Up to 200 A of welding current leaves the turning work through a brush, whose metal holder is live and must be kept off the earthed steel cover on which it stands. Taking the midpoint between the cover's two M6 threads, which are 38 mm apart across the machine, as datum, the holder has two M4 threads on the centre line, 19 and 32 mm forward; its foot is 21 mm wide from 25 mm behind to 35 mm forward, then 24 mm wide up to 61 mm, and the cover has an 18 mm wide opening round the M4 screws. Right under the cover, the housing's earthed front wall begins 40 mm forward. The cover ends 65 mm forward, the brush's spring pushes the holder back with 20 N, spatter and conductive dust fall on everything, and we need 600 pieces a year.

No metal may bridge from holder to cover, so the plate has two separate pairs of screws. Two 6.6 mm holes fix it to the cover, and two 4.5 mm holes take the holder's screws from below. The heads of those, 8 mm wide, hang in the cover's opening with 5 mm of air to its edge; the front one comes closer to the housing's front wall, 40 - 32 - 4 = 4 mm.

The plate is 96 x 72 x 5 mm. Dust makes the surface path matter more than the thickness, so the edges stand out past the holder's foot: 7 mm behind, 24 mm or more at the sides, and 3 mm in front, where the cover ends. The narrowest place is between the foot and the 12 mm washers of the M6 screws, 19 - 6 - 10.5 = 2.5 mm, and has to be kept clean.

G10 glass laminate stays stiff under the screws and does not melt under spatter as a thermoplastic would. It is drilled and routed from sheet; a laser would char it.

The part in build123d (millimetres):

```python
"""Insulator. x runs forward from 23 mm behind the midpoint between the cover's M6 threads; the underside lies on z = 0."""

from build123d import *

INSULATOR_X, INSULATOR_L, INSULATOR_W, INSULATOR_T, INSULATOR_M = 39, 96, 72, 5, 6
INSULATOR_SCREWS = [(23, -19), (23, 19)]
HOLDER_SCREWS = [(42, 0), (55, 0)]
HOLDER_M = 4
CLEAR = {3: 3.4, 4: 4.5, 5: 5.5, 6: 6.6, 10: 11}
LOW = (Align.CENTER, Align.CENTER, Align.MIN)

with BuildPart() as plate:
    with Locations((INSULATOR_X, 0)):
        Box(INSULATOR_L, INSULATOR_W, INSULATOR_T, align=LOW)
    with Locations(INSULATOR_SCREWS):
        Hole(CLEAR[INSULATOR_M] / 2)
    with Locations(HOLDER_SCREWS):
        Hole(CLEAR[HOLDER_M] / 2)

result = plate.part
```
